Dust in a raceway soon spoils a ball guide. This small seal travels ahead of the balls and cleans one groove. Datum: centre plane and mounting plane of the stage.
- Groove: pointed arch for a 3.5 mm ball, flank radius 1.82, ball centre at 14.2 across, height 10. The raceway's face is at 14.6.
- Pocket: 1 mm deep, from 7.35 outward, floor of the channel at 3.2. The holder beneath reaches from height 3.7 to 13.2, with a saddle of 12.2 mm radius about height 20.5 for a passing nut.
- Peg in the pocket: 1.9 mm, at 12.3, height 5.5. A plate closes the pocket.
- Sliding at up to 500 mm/s in mineral grease.
- It must also fit the opposite groove, turned over.
- Four in each stage, so 6,000 a year.

Grease decides the material: NBR withstands mineral oil. A flat shape needs no mould, so it is laser-cut from 1 mm sheet, which fills the pocket's depth.

The lip is a round nose of 4 mm diameter, centred on the ball's path. A ball touches the flanks at 1.75 mm radius, and the lip's is 2.0 mm, so the groove squeezes it by about 0.25 mm. That keeps it in touch all round as it wears, with little drag.

The rest follows the holder's outline, saddle included, so nothing sticks out toward the nut. Its inner edge is at 7.5 mm, 0.15 mm from the pocket's wall. That wall and a 2 mm hole on the peg stop it from turning or being dragged out by the groove.

Both faces are alike, so one shape serves left and right.

The model, in FreeCAD:

```python
"""Wiper. Drawn free; its lip is squeezed in the raceway's groove."""

import math

import FreeCAD as App
import Part
from FreeCAD import Vector

AXIS_Z = 20.5  # screw and motor
BALL_D, ROW_Y, ROW_Z = 3.5, 14.2, 10
TURN_TOP = 13.2
PEG_AT = (12.3, 5.5)
PEG_D = 2
WIPER_T = 1
WIPER_Y = 7.5
WIPER_LIP_D = BALL_D + 0.5  # the raceway squeezes the lip by a sixth of its height
BLOCK_W = 28.2
BLOCK_Z = 3.7
NUT_D = 24
NUT_ENTRY_D = NUT_D + 0.4


def across(y, z):
    """A point on the wiper's back face, which is square to the travel."""
    return Vector(-WIPER_T / 2, y, z)


def rod(y, z, diameter):
    """A cylinder along the travel, as long as the wiper is thick."""
    return Part.makeCylinder(diameter / 2, WIPER_T, across(y, z), Vector(1, 0, 0))


# The lip bulges out of the block's side
side = BLOCK_W / 2
lip_h = math.sqrt((WIPER_LIP_D / 2) ** 2 - (ROW_Y - side) ** 2)
lip_bottom = across(side, ROW_Z - lip_h)
lip_tip = across(ROW_Y + WIPER_LIP_D / 2, ROW_Z)
lip_top = across(side, ROW_Z + lip_h)

body = Part.makePolygon([
    lip_top,
    across(side, TURN_TOP),
    across(WIPER_Y, TURN_TOP),
    across(WIPER_Y, BLOCK_Z),
    across(side, BLOCK_Z),
    lip_bottom,
])
lip = Part.Arc(lip_bottom, lip_tip, lip_top).toShape()
outline = Part.Wire(body.Edges + [lip])

wiper = Part.Face(outline).extrude(Vector(WIPER_T, 0, 0))
wiper = wiper.cut(rod(0, AXIS_Z, NUT_ENTRY_D))
wiper = wiper.cut(rod(PEG_AT[0], PEG_AT[1], PEG_D))

result = wiper
Part.show(result)
```
